Two identical cross members tie together the side plates that hold the wheel drives of an outdoor inspection robot. We need 120 a year. Positions are measured along the member from its middle.

- The side plates' inner faces are 500 mm apart; the joint is permanent.
- Two M6 rubber mounts stand on top at ±110. Their screws, with 10.4 mm washers, go in from below.
- In front, a cover is held against the underside, 30 mm below the mounts' seat, by M5 screws at 0 and ±200. It comes off for service. Two 30 mm square frame arms are fixed there at ±150.
- Also in front, two 4 mm brake cables cross lengthwise at ±90, 3.5 mm below mid-height. Their sheaths stop in 8 mm bushes.
- At the rear, posts at ±60 are fixed on top for good. Each pulls up with as much as 1,150 N.
- Rain and mud reach it.

The worst load is 1,150 N at each post, 190 mm from the side plate: 219 N m between the posts. S235 square tube, 30 x 30 x 2, has about 1,560 mm³ of section modulus left at the middle hole, so it sees 140 MPa against 235. It also gives the 30 mm between the two seats, and it only has to be sawn to 500 and drilled in a jig.

At ±110 the upper wall has a 6.6 hole and the lower wall a 12 hole. Screw and washer pass the lower wall and clamp the upper one alone, so tightening cannot crush the tube.

A 2 mm wall would hold only two and a half turns of M5 thread. The three cover holes are therefore 7 mm, lightly countersunk, for flush rivet nuts. The 8 mm cable holes run through both side walls.

Both places get the same drilling. A few holes stay unused, but there is one jig and one part to stock.

The part in build123d (millimetres):

```python
"""Bay tube."""

from collections import namedtuple
from build123d import *

SIDES = (-1, 1)
DOWN = (Align.CENTER, Align.CENTER, Align.MAX)
TYRE_D = 355
AXLE_Z = TYRE_D / 2
CASTER_Y = -572
PAN_Y = -192
PITCH = {2.5: 0.45, 3: 0.5, 4: 0.7, 5: 0.8, 6: 1, 8: 1.25, 12: 1.5, 35: 1.5}
Holes = namedtuple("Holes", "face spots d depth kind", defaults=["plain"])
RIVET_HOLE = 7  # M5 rivet nut


def level(z):
    return Plane.XY.offset(z)


def under(z):
    """A face that looks down; its y is the piece's -y."""
    return Plane((0, 0, z), x_dir=(1, 0, 0), z_dir=(0, 0, -1))


def sink_d(d):
    return d + 1 if d == RIVET_HOLE else 2.24 * int(d) + 0.04


def drill(*patterns):
    """Cuts patterns of holes in the piece that is being built."""
    for face, spots, d, depth, kind in patterns:
        with Locations(*[face.location * Pos(*spot) for spot in spots]):
            Cylinder(d / 2, depth, align=DOWN, mode=Mode.SUBTRACT)
            if kind == "blind":
                Cylinder((d - PITCH[d]) / 2, depth + 2 * PITCH[d], align=DOWN, mode=Mode.SUBTRACT)
            if kind == "sunk":
                Cone(d / 2, sink_d(d) / 2, (sink_d(d) - d) / 2, align=DOWN, mode=Mode.SUBTRACT)


PANEL_Y = -494
TUBE = 30
TUBE_WALL = 2
TUBE_R = 3
FRAME_Z = 166  # height of the cross tubes' underside above the floor
FRAME_MID, FRAME_TOP = FRAME_Z + TUBE / 2, FRAME_Z + TUBE
POST_Y = 53
MIDDLE_Y, BAY_YS = PAN_Y - POST_Y, (PAN_Y + POST_Y, 93)
REAR_YS = (CASTER_Y + 70, CASTER_Y - 70)
SIDE_X = 250
MOUNT_X = 110
BUMPER_Y = 220
EDGE_SCREWS = (-200, -70, 70, 200)
ARM_LENGTH = BUMPER_Y - BAY_YS[1]
ACCESS_D = 12
RELEASE_X = 90
BUSH_D = 8
TOWER_TOP = 551
TOWER_T = 8
BEARER_REAR = PANEL_Y - 68
BEARER_FRONT = PAN_Y + POST_Y + TUBE / 2
POST_TOP = TOWER_TOP - TOWER_T
BELLY_XS, FLOOR_XS, TONGUE_XS, TRAY_YS = (-200, 0, 200), (-265, -50, 50, 265), (-266, 266), (-50, 50)


def tube_holes(places, d=6.6, depth=TUBE):
    return [Holes(level(TUBE / 2), [(x, 0) for x in places], d, depth)]


def top_fixings(places):
    return tube_holes(places) + [Holes(under(-TUBE / 2), [(x, 0) for x in places], ACCESS_D, TUBE_WALL)]


def nut_holes(places):
    return [Holes(under(-TUBE / 2), [(x, 0) for x in places], RIVET_HOLE, TUBE_WALL, "sunk")]


TUBES = {
    "rear": (602, top_fixings((-MOUNT_X, MOUNT_X)) + nut_holes(FLOOR_XS)),
    "middle": (586, nut_holes(BELLY_XS + TONGUE_XS)),
    "bay": (2 * SIDE_X, top_fixings((-MOUNT_X, MOUNT_X)) + nut_holes(BELLY_XS) + [Holes(Plane.XZ.offset(TUBE / 2), [(s * RELEASE_X, AXLE_Z - FRAME_MID) for s in SIDES], BUSH_D, TUBE)]),
    "rail": (MIDDLE_Y - REAR_YS[0] - TUBE, top_fixings([0]) + nut_holes(TRAY_YS)),
    "post": (POST_TOP - FRAME_TOP, tube_holes([-140], 5)),  # a vent for welding
    "bearer": (BEARER_FRONT - BEARER_REAR, []),
    "arm": (ARM_LENGTH, tube_holes([0], 5)),
    "bumper": (466, tube_holes(EDGE_SCREWS, 5.5) + tube_holes(EDGE_SCREWS, 11, TUBE_WALL) + tube_holes([0], BUSH_D)),
}
kind = "bay"
wall = TUBE_WALL
size = TUBE

length, holes = TUBES[kind]
with BuildPart() as tube:
    with BuildSketch(Plane.YZ):
        RectangleRounded(size, size, TUBE_R)
        RectangleRounded(size - 2 * wall, size - 2 * wall, TUBE_R - wall, mode=Mode.SUBTRACT)
    extrude(amount=length / 2, both=True)
    drill(*holes)

result = tube.part
```
